Job: the centre panel on a pool robot's top holds the water outlet and the hand pocket by which the machine is lifted. Datum: floor, on the pump's axis; y forward, z up, in mm.
- The lift is 175 N upward. It comes in at two grip legs, x ±54, y 93, foot z 194, screwed from below. It leaves by two 3.5 screws at x ±50, y 77.5 into bosses whose tops are at z 189.6.
- Fingers need 20 below the grip, whose underside is at z 212, and 25 ahead of its front at y 101.
- Surrounding panels leave an oval 106 to each side, 43 rearward, 83 forward; surface radius 232, crown z 265.5. The rear panel, 2.2 thick, lifts away with a lid; that seam should leak little.
- Outlet: 62 bore. A foam ring, 62 to 76 across, stands from z 254 to 260 and works at 4 thick.
- Hood seats: x ±80, y 14 and 50, 13 below an arch of radius 221, crown z 264.
- A 4.5 lead crosses the pocket's right side (+x) at y 107.5, z 214.5.
- Trapped air must escape. Sun, chlorine; 10,000 yearly.

The lift decides the pocket's floor. Each side carries 87.5 N between two screws 16 mm apart, a moment of 1,400 N mm. The floor is 2.4 mm thick, and a pad raises it to 4.4 mm round each pair of holes. At a hole, about 19 mm of width remains: 1,400 × 6 / (19 × 4.4²) = 23 MPa, half of ASA's yield. ASA also stands the sun.

The floor lies at z 192, which gives the fingers their 20 mm, and the pocket runs on under the panel ahead. Its walls lean 2.5° for the mould, and the edge that the hand meets is rounded by 4 mm.

A lip round the outlet comes down to z 258 and squeezes the foam ring to 4 mm. A lap 1.6 mm thick reaches about 3.5 mm under the lifting rear panel and covers that seam. Two 3.5 mm holes let air out, one of 3.8 mm drains the pocket, and a slot in its side takes the lead. Four bosses meet the hood's seats.

The part in build123d (millimetres):

```python
"""Top panel. Outlet with a lip for the foam ring, two air vents, a lap under the lid's panel, and the handle's pocket, whose two screws hold the whole hood on the rim."""

from functools import cache
from math import acos, radians, sin, sqrt, tan
from build123d import *

BOSS_D, PILOT_D, CLEAR_D = 7.6, 2.8, 3.8  # for 3.5 thread-forming screws
SIDES = (1, -1)
DECK_TOP = 194
ARCH_TOP = 264
ARCH_R = 221
SEAM = 0.4
ABOVE = 269
PANEL_T = 2.2
BUMP, BUMP_TOP, BUMP_R, RAMP = (122, 138, 138, 3.3), 265.5, 232, 5
TOP_PANEL, OUTLET_D, VENT_X = (106, 43, 83, 3.3), 62, 92
POCKET_W, POCKET_Y, POCKET_Z, POCKET_WALL, POCKET_BLEND = 130, (47, 128), 192, 2.4, 4
GRIP_Y = 93
GRIP_SCREW_X = 54
HOOD_SCREW = (50, 77.5)
PAD_TOP = POCKET_Z + 2
LAP, LAP_T, LAP_GAP = 4, 1.6, 0.3  # under the lid's edges
BUTTON_Y = 114
BUTTON_Z = 224.5
BUTTON_TRAVEL = 2.5
GRIP_SCREWS, HOOD_SCREWS = ([(s * x, y) for s in SIDES] for x, y in ((GRIP_SCREW_X, GRIP_Y), HOOD_SCREW))
TOP_PANEL_SCREWS = [(s * x, y) for s in SIDES for x, y in ((80, 14), (80, 50))]
CUP_DEPTH = 13
POD_TOP = BUTTON_Z - BUTTON_TRAVEL
SWITCH_BOARD_Z = POD_TOP - 5.2
LEAD_D, LEAD_Y = 4.5, BUTTON_Y - 6.5
LEAD_Z = SWITCH_BOARD_Z - LEAD_D / 2
OUTLET_LIP_Z = 258


def lean(height, draft=1.0):
    return abs(height) * tan(radians(draft))


def cut(*solids):
    add(list(solids), mode=Mode.SUBTRACT)


def keep(solid):
    add(solid, mode=Mode.INTERSECT)


def post(d, z0, z1, draft=0.6, at=(0, 0)):
    """A round post or hole along z: d across at z0, narrower at z1 by its draft."""
    plane = Plane((*at, z0), z_dir=(0, 0, 1 if z1 > z0 else -1))
    if not draft:
        return Solid.make_cylinder(d / 2, abs(z1 - z0), plane)
    return Solid.make_cone(d / 2, d / 2 - lean(z1 - z0, draft), abs(z1 - z0), plane)


def pilot(z0, z1, at=(0, 0), d=PILOT_D):
    """The cored hole for a thread-forming screw that enters at z0."""
    return post(d, z0, z1, 0.5, at)


def outline(corners):
    """A closed wire through corners (x, y) or (x, y, radius)."""
    ends = []
    for before, here, after in zip(corners[-1:] + corners[:-1], corners, corners[1:] + corners[:1]):
        p, r = Vector(here[:2]), here[2] if len(here) > 2 else 0
        a, b = (Vector(before[:2]) - p).normalized(), (Vector(after[:2]) - p).normalized()
        half = acos(a.dot(b)) / 2
        ends.append((p + a * (r / tan(half)), p + (a + b).normalized() * (r / sin(half) - r), p + b * (r / tan(half))) if r else (p, None, p))
    edges = []
    for (start, middle, end), following in zip(ends, ends[1:] + ends[:1]):
        if middle is not None:
            edges.append(Edge.make_three_point_arc(start, middle, end))
        if (following[0] - end).length > 1e-6:
            edges.append(Edge.make_line(end, following[0]))
    return Wire(edges)


def rectangle(w, l, r=0, at=(0, 0)):
    return [(at[0] + s * w / 2, at[1] + t * l / 2, r) for s, t in ((1, 1), (-1, 1), (-1, -1), (1, -1))]


def tapered(wire, height, draft):
    """A level outline drawn out along z, narrowing by its draft."""
    face = Face(wire)
    if not draft:
        return Solid.extrude(face, (0, 0, height))
    rising = Solid.extrude_taper(face if face.normal_at().Z > 0 else -face, (0, 0, abs(height)), draft)
    return rising if height > 0 else rising.mirror(Plane.XY.offset(face.center().Z))


def block(w, l, z0, z1, r=0, draft=0.6, at=(0, 0)):
    """A block, rib or pocket along z: w by l at z0, narrower at z1 by its draft (wider, if that is negative)."""
    if draft < 0:
        more = lean(z1 - z0, -draft)
        return block(w + 2 * more, l + 2 * more, z1, z0, r and r + more, -draft, at)
    return tapered(Pos(0, 0, z0) * outline(rectangle(w, l, r, at)), z1 - z0, draft)


def across(corners, x0=-250, x1=250):
    """A side profile (y, z) drawn out along x."""
    return Solid.extrude(Face(Plane.YZ.offset(x0) * outline(corners)), (x1 - x0, 0, 0))


def roller(r, y, z, x0=-250, x1=250):
    return Solid.make_cylinder(r, x1 - x0, Plane((x0, y, z), x_dir=(0, 0, -1), z_dir=(1, 0, 0)))


def squircle(shape, z, grow=0.0):
    """A full oval (half width, rear, front, fullness) at height z, which may be a function of y. Fullness 2 is an ellipse."""
    half, rear, front, fullness = shape
    reach = 32 * 2 ** (-1 / fullness) - 16
    far = min(1, reach / 13)
    near = (reach - 10 * far) / 5
    quarter, edges = [(1, 0), (1, near), (1, far), (far, 1), (near, 1), (0, 1)], []
    for s, t in ((1, 1), (-1, 1), (-1, -1), (1, -1)):
        depth = (front if t > 0 else rear) + grow
        edge = Edge.make_bezier(*[(s * u * (half + grow), t * v * depth, 0 if callable(z) else z) for u, v in quarter[::s * t]])
        if callable(z):
            steps = [k / 10 for k in range(11)]
            edge = Edge.make_spline([(p.X, p.Y, z(p.Y)) for p in (Vector(edge.geom_adaptor().Value(k)) for k in steps)], parameters=steps)
        edges.append(edge)
    return Wire(edges)


def oval_cut(shape, grow=0.0, draft=1.0, z=(190, 272)):
    """An upright prism on a full oval, true to size at 250 and narrowing upward by its draft."""
    return Solid.make_loft([squircle(shape, h, grow + (250 - h) * tan(radians(draft))) for h in z], True)


def arch(inset=0.0):
    return roller(ARCH_R - inset, 0, ARCH_TOP - ARCH_R)


def bump(inset=0.0):
    return roller(BUMP_R - inset, 0, BUMP_TOP - BUMP_R)


def arch_z(y, inset=0.0):
    return ARCH_TOP - ARCH_R + sqrt((ARCH_R - inset) ** 2 - y * y)


def bump_z(y, inset=0.0):
    return BUMP_TOP - BUMP_R + sqrt((BUMP_R - inset) ** 2 - y * y)


def half(t):
    """All that lies ahead of (t = 1) or behind (-1) the seam across the hood."""
    shift = lambda z: t * (SEAM / 2 + (z - DECK_TOP) * tan(radians(0.55)))
    return across([(shift(100), 100), (t * 250, 100), (t * 250, 280), (shift(280), 280)])


def cup_z(y):
    return arch_z(y) - CUP_DEPTH


def hanging_bosses(spots, flesh, room):
    """Bosses that hang from a skin down to (x, y, z): the posts, and their pilot holes."""
    return ([post(BOSS_D - 0.3, z, ABOVE, -0.6, (x, y)) & flesh for x, y, z in spots], [pilot(z - 1, ABOVE, (x, y)) & room for x, y, z in spots])


@cache
def panel_body(inset):
    """The grey surface with its raised middle, as a solid."""
    ramp = Solid.make_loft([squircle(BUMP, 180, 2 - 0.7 * inset), squircle(BUMP, lambda y: arch_z(y, inset + 0.4), 0.5 - 0.7 * inset),
                            squircle(BUMP, lambda y: bump_z(y, inset - 0.4), -RAMP - 0.7 * inset), squircle(BUMP, 275, -RAMP - 3)], True)
    return arch(inset) + (ramp & bump(inset))


def lead_slot(w, foot, draft):
    """Where the button's lead leaves the pocket."""
    return block(8, w, foot, ABOVE, 0, draft, (POCKET_W / 2 + 0.5, LEAD_Y))


def pocket(grow):
    return block(POCKET_W - 4 + 2 * grow, POCKET_Y[1] - POCKET_Y[0] - 4 + 2 * grow, POCKET_Z - grow, ABOVE, 10 + grow, -2.5, (0, sum(POCKET_Y) / 2))


def pocket_blend():
    """What the round on the pocket's edge takes away."""
    with BuildPart() as plain:
        add(bump() & block(180, 160, 200, ABOVE, 0, 0, (0, 80)))
        slab = plain.part
        cut(pocket(0))
        fillet(plain.faces().filter_by(GeomType.CYLINDER).sort_by(SortBy.AREA)[-1].inner_wires()[0].edges(), POCKET_BLEND)
    return (slab - plain.part) & block(180, 80, 200, ABOVE, 0, 0, (0, TOP_PANEL[2] - 40))


bosses, pilots = hanging_bosses([(x, y, cup_z(y)) for x, y in TOP_PANEL_SCREWS], bump(1), bump(2.5))
under = PANEL_T + LAP_GAP
with BuildPart() as panel:
    add(oval_cut(TOP_PANEL))
    keep(bump())
    cut(bump(2.8))
    add(((oval_cut(TOP_PANEL, LAP, -1) - oval_cut(TOP_PANEL, -2)) & half(-1) & bump(under)) - bump(under + LAP_T))
    add(bosses + [pocket(POCKET_WALL) & panel_body(PANEL_T + 0.15), post(OUTLET_D + 5, OUTLET_LIP_Z, ABOVE, -1) & bump(1)])
    cut(*pilots, pocket(0), post(OUTLET_D, 250, ABOVE, -1), lead_slot(LEAD_D + 0.2, LEAD_Z - LEAD_D / 2, -0.6))
    cut(pocket_blend())
    add([block(24, 33, POCKET_Z - 1, PAD_TOP, 5, 10, (s * (POCKET_W / 2 - 12.5), (GRIP_Y + HOOD_SCREW[1]) / 2 + 1.5)) for s in SIDES])
    with Locations(*GRIP_SCREWS, *HOOD_SCREWS, (0, POCKET_Y[0] + 8)):
        cut(post(CLEAR_D, POCKET_Z - POCKET_WALL, PAD_TOP, 0))
    with Locations(*[(s * VENT_X, 0) for s in SIDES]):
        cut(post(3.5, 255, ABOVE, -1))

result = panel.part
```
